Fixed axle for the idler in a wheel drive's gear case. The gear turns on a double-row roller bearing, 25 mm bore and 30 mm wide, whose inner ring must be clamped so that it cannot creep.

Taking the plate's outboard face as datum:

- Plate: 20 mm thick, bored Ø25 right through. The inner ring rests on the datum face.
- Case: a blind Ø31 seat from 30 to 36.5 mm outboard.
- On the plate's far side a loose Ø32 cap with a 9 mm hole bears on the plate and pulls the pin inboard.

Both gear meshes push the idler the same way, with up to 15 kN together at peak torque. It runs in grease. At two per module we need 200 a year.

The pin does two jobs: it carries 15 kN, and it clamps the bearing's inner ring. A head and a threaded end do both.

The head is Ø30.96 and 6 mm thick. It fits the case's seat, so the pin is held at both ends, and the 6.5 mm depth lets it move in without touching bottom. Its inner face presses the ring against the plate when an M8 screw through the cap pulls on the other end.

The shank is Ø24.99, a close fit in bearing and plate. It ends 1 mm short of the plate's far face, so the cap bears on the plate and not on the pin. The M8 thread is 19 mm deep.

Even if the case gave no support, the shank at the plate would see 15,000 × 15 × 32 / (π × 25³) = 147 MPa. Turned 42CrMo4 has ample margin there.

The model, in OpenSCAD:

```openscad
// Idler pin. The head sits in the case body, and draws the bearing's inner ring up against the plate.

$fn = 96;

SIZE = 8;
PITCH = 1.25;
TAP_DRILL = 6.8;
MOUTH = 0.3;
PILOT_PLAY = 0.04;
BEARING_GRIP = 0.01;
SL045005 = [25, 47, 30];
PLATE_T = 20;
IDLER_HEAD_D = 31;
IDLER_HEAD_L = 6;
IDLER_PIN_SHORT = 1;
IDLER_THREAD = 19;
CHAMFER = 1;

head = IDLER_HEAD_D - PILOT_PLAY;
shank = SL045005[0] - BEARING_GRIP;
under = -SL045005[2];
end = PLATE_T - IDLER_PIN_SHORT;

eps = 0.01;


// What the tools take out of a tapped hole whose mouth is at z = 0, going down.
module tapped(size, thread) {
    drilled_depth = thread + 2 * PITCH;
    drill_point = TAP_DRILL / 2 / tan(59);
    rotate_extrude()
        polygon([
            [0, eps],
            [size / 2 + MOUTH, eps],
            [size / 2 + MOUTH, 0],
            [size / 2, -MOUTH],
            [size / 2, -thread],
            [TAP_DRILL / 2, -thread],
            [TAP_DRILL / 2, -drilled_depth],
            [0, -drilled_depth - drill_point]
        ]);
}


module pin() {
    difference() {
        rotate_extrude()
            polygon([
                [0, under - IDLER_HEAD_L],
                [head / 2 - CHAMFER, under - IDLER_HEAD_L],
                [head / 2, under - IDLER_HEAD_L + CHAMFER],
                [head / 2, under],
                [shank / 2, under],
                [shank / 2, end - CHAMFER],
                [shank / 2 - CHAMFER, end],
                [0, end]
            ]);
        translate([0, 0, end])
            tapped(SIZE, IDLER_THREAD);
    }
}

pin();
```
